We need the two current-carrying pins of a 16 A plug, so 600,000 a year. Take the floor of the plug's shroud as datum. Forward of it the pin is 5 mm in diameter and 36 mm long, fixed by the socket standard, and it has to find its way into a sprung sleeve. Behind the floor it runs through a 5.2 mm guide hole 6.5 mm long. There it must be joined for good to the upright foot of a brass strip, 10 mm wide and 1.2 mm thick, whose front face lies 6.5 mm behind the datum. A spring begins 9.2 mm behind the datum, so nothing may reach it. The joint carries 16 A and 50 N along the pin, both ways.

At 600,000 a year a plain round pin suits cold heading from wire, and C260 brass is ductile enough both for that and for riveting.

The shank is 5 mm throughout, with a 1.5 mm radius at the nose to lead into the sleeve. At the strip it steps down to a 3.6 mm tail. The shoulder takes the push: 50 / 9.5 mm² = 5 MPa.

The tail passes through the foot and is riveted to a head 5.2 mm across and 1.2 mm high. The head ends 8.9 mm behind the datum, 0.3 mm clear of the spring. Pulling shears it over π × 3.6 × 1.2 = 13.6 mm², under 4 MPa.

The tail's 10.2 mm² carries 16 A at 1.6 A/mm², so the joint is no bottleneck.

CAD program (FreeCAD, mm):

```python
"""Line pin."""

import math

import FreeCAD as App
import Part
from FreeCAD import Vector

PIN_D, PIN_L = 5, 36
PIN_NOSE = 0.3  # tip radius, in diameters
BOSS_END = -6.5
RIVET_D, RIVET_HEAD_D, RIVET_HEAD_L = 3.6, 5.2, 1.2
RIVET_HEAD_R = 0.6
BAR_T = 1.2


def at(x, radius):
    """A point of the side view, with the radius downward."""
    return Vector(x, 0, -radius)


d = PIN_D
length = PIN_L

head = BOSS_END - BAR_T
head_end = head - RIVET_HEAD_L
nose = PIN_NOSE * d
mid = 1 - math.sqrt(0.5)  # from a corner to the middle of its rounding, in radii, along each side

tip_arc = Part.Arc(
    at(length, d / 2 - nose),
    at(length - mid * nose, d / 2 - mid * nose),
    at(length - nose, d / 2),
).toShape()
side = Part.makePolygon([
    at(length - nose, d / 2),
    at(BOSS_END, d / 2),
    at(BOSS_END, RIVET_D / 2),
    at(head, RIVET_D / 2),
    at(head, RIVET_HEAD_D / 2),
    at(head_end + RIVET_HEAD_R, RIVET_HEAD_D / 2),
])
head_arc = Part.Arc(
    at(head_end + RIVET_HEAD_R, RIVET_HEAD_D / 2),
    at(head_end + mid * RIVET_HEAD_R, RIVET_HEAD_D / 2 - mid * RIVET_HEAD_R),
    at(head_end, RIVET_HEAD_D / 2 - RIVET_HEAD_R),
).toShape()
closing = Part.makePolygon([
    at(head_end, RIVET_HEAD_D / 2 - RIVET_HEAD_R),
    at(head_end, 0),
    at(length, 0),
    at(length, d / 2 - nose),
])

profile = Part.Face(Part.Wire([tip_arc] + side.Edges + [head_arc] + closing.Edges))
result = profile.revolve(Vector(0, 0, 0), Vector(1, 0, 0), 360)
Part.show(result)
```
